Close the top of a dry box that holds a lithium battery and motors in a flooded hull, 2.5 m deep. Measure from the box's front wall, its centreline and its rim. The box is 155 x 224 mm, with a cord seal on its wall line and a rim reaching 11 mm further. Eighteen 3.5 mm screws stand 7 mm outside the walls, at most 48 mm apart. Two struts support the lid 90 mm back, 54 mm to each side. A 46 mm pump motor comes up through it: its flange seats 98 mm back and 20 mm up, leaning 30 degrees rearward, with a 46.8 mm spigot, four screws on a 45 mm square and four more for its duct, 13 mm up and down the slope and 41 mm to each side of its axis. These eight are 2.9 mm screws that reach 9 mm into the lid. Four M10 connectors, an M12 valve and two M3 pins also pass through. Inside pressure can reach 0.3 bar. 20,000 a year.

Water at 2.5 m presses on the lid with 0.0245 MPa x 155 x 224 mm = 850 N. From inside, 0.3 bar gives about 1,040 N, or 58 N per screw. The plate is 3.5 mm thick, with ribs 6 mm high on top where no strut helps. The battery calls for a flame-retardant grade, so it is PC-ABS V0, moulded.

The pump needs a flat seat at 30 degrees, and the lid rises into a hollow wedge to give it one. The port is 47.1 mm wide, so the motor's case passes. Thickened blocks inside the wedge take the flange's screws and those of the pump's duct.

These eight holes lean with the pump, and core pins along the mould's pull can't form them. They are drilled afterwards in a jig, 2.3 mm wide and 9.7 mm deep. The upright holes are moulded: 3.9 mm for the rim screws, 10.2 mm for the connectors, 12.2 mm for the valve and 3.3 mm for the pins.

The model, in build123d:

```python
"""Box lid. x points to the rear, z up; the box's front wall is at x = 18, its centreline at y = 0 and its rim at z = 99."""

import math
from build123d import *

SIDES = (-1, 1)  # left, right
UP, DOWN = (0, 0, 1), (0, 0, -1)
DRAFT = 0.7
BLEND = 1.5
CLEAR = 3.9
SMALL_BOSS = 6
SMALL_PILOT = 2.3
BOX_X, BOX_Y, BOX_Z, BOX_WALL, BOX_R, BOX_FLANGE = (18, 173), 112, (24, 99), 3.5, 12, 11
LID_TOP = BOX_Z[1] + BOX_WALL
LID_SCREWS = [(x, y) for x in (BOX_X[0] - 7, BOX_X[1] + 7) for y in (-96, -48, 0, 48, 96)] + [(x, s * (BOX_Y + 7)) for x in (44, 85, 126, 160) for s in SIDES]
PORT_D = 47
PORT_SCREW = 22.5
PILOT_DEPTH = 9.7
OUTLET_X, OUTLET_Z, PUMP_TILT, PUMP_DEPTH = 138, 157, 30, 44
RING_FEET = [(t, s * 41) for t in (-13, 13) for s in SIDES]
PLUGS = {"left sensor": (32, -95), "right sensor": (32, 95), "selector": (56, 95), "charger": (56, -95)}  # the connectors' places: x, y
VALVE_AT = (135, 92)
WATER_PINS = [(160, s * 62) for s in SIDES]
PUMP = Pos(OUTLET_X, 0, OUTLET_Z) * Rot(0, PUMP_TILT, 0) * Pos(0, 0, -PUMP_DEPTH)  # the pump motor's face; z along the jet


def post(at, d, height, way=UP, draft=DRAFT):
    """A round boss, peg or hole that narrows from d; a negative draft widens it."""
    plane, end = Plane(at, z_dir=way), d / 2 - height * math.tan(math.radians(draft))
    return Solid.make_cone(d / 2, end, height, plane) if draft else Solid.make_cylinder(d / 2, height, plane)


def bore(at, d, depth, way=UP):
    return post(at, d, depth, way, 0)


def slab(x, y, z):
    """A box between two values on each axis."""
    return Solid.make_box(abs(x[1] - x[0]), abs(y[1] - y[0]), abs(z[1] - z[0]), Plane((min(x), min(y), min(z))))


def block(x, y, z, r=0, draft=DRAFT):
    """A rib, pad or pocket with corner radius r, which narrows from z[0] to z[1]."""
    with BuildPart() as piece:
        with BuildSketch(Plane.XY.offset(z[0])):
            with Locations((sum(x) / 2, sum(y) / 2)):
                size = abs(x[1] - x[0]), abs(y[1] - y[0])
                RectangleRounded(*size, r) if r else Rectangle(*size)
        extrude(amount=abs(z[1] - z[0]), dir=(0, 0, math.copysign(1, z[1] - z[0])), taper=draft)
    return piece.part


def blended(solid, where, radius=BLEND):
    """The solid, with those edges rounded whose middle meets a condition."""
    return solid.fillet(radius, [edge for edge in solid.edges() if where(edge @ 0.5)])


def about(middle, size):
    return middle - size / 2, middle + size / 2


def grown(span, by):
    return span[0] - by, span[1] + by


def box_outline(by, z, draft=DRAFT):
    return block(grown(BOX_X, by), about(0, 2 * (BOX_Y + by)), z, BOX_R + by, draft)


def port_screws():
    return [(a * PORT_SCREW, b * PORT_SCREW) for a in SIDES for b in SIDES]


def pump_dome(wall):
    """The wedge on the lid that carries the pump, less wall."""
    return PUMP * blended(block((wall - 38, 70), (wall - 53, 53 - wall), (-66, -wall), 8 - wall, 1.5), lambda p: p.Z > -wall - 0.1, BLEND + BOX_WALL - wall)


def at_pump(x, y, z):
    return tuple((PUMP * Pos(x, y, z)).position)


def lid_moulding():
    """The lid before the slanted screw holes are drilled."""
    low = BOX_Z[1]
    with BuildPart() as lid:
        add([box_outline(BOX_FLANGE, (low, LID_TOP)), pump_dome(0) - slab((0, 200), (-60, 60), (0, low + 1))])
        fillet(lid.faces().filter_by(Plane.XY).group_by(Axis.Z)[1][0].inner_wires()[0].edges(), BLEND)
        add(pump_dome(BOX_WALL), mode=Mode.SUBTRACT)
        add([block(about(x - 3.2, 10), about(y, SMALL_BOSS + 0.2), (z + 8, z - 11), 2.8) & pump_dome(1) for x, y, z in (at_pump(*at, 0) for at in port_screws() + RING_FEET)])
        # ribs against the water's pressure
        add([block((BOX_X[0] + 2, 112), about(s * 78, 2.4), (LID_TOP, LID_TOP + 6)) for s in SIDES] + [block(about(44, 2.4), (-106, 106), (LID_TOP, LID_TOP + 6))])
        holes = [bore((x, y, low), CLEAR, BOX_WALL) for x, y in LID_SCREWS] + [bore((x, y, low), 10.2, BOX_WALL) for x, y in PLUGS.values()] + [bore((*VALVE_AT, low), 12.2, BOX_WALL)]
        holes += [bore((x, y, low), 3.3, BOX_WALL) for x, y in WATER_PINS]
        add(holes + [PUMP * bore((0, 0, 0), PORT_D + 0.1, BOX_WALL, DOWN)], mode=Mode.SUBTRACT)
    return lid.part


with BuildPart() as lid:
    add(lid_moulding())
    add([PUMP * bore((x, y, 0), SMALL_PILOT, PILOT_DEPTH, DOWN) for x, y in port_screws() + RING_FEET], mode=Mode.SUBTRACT)

result = lid.part
```
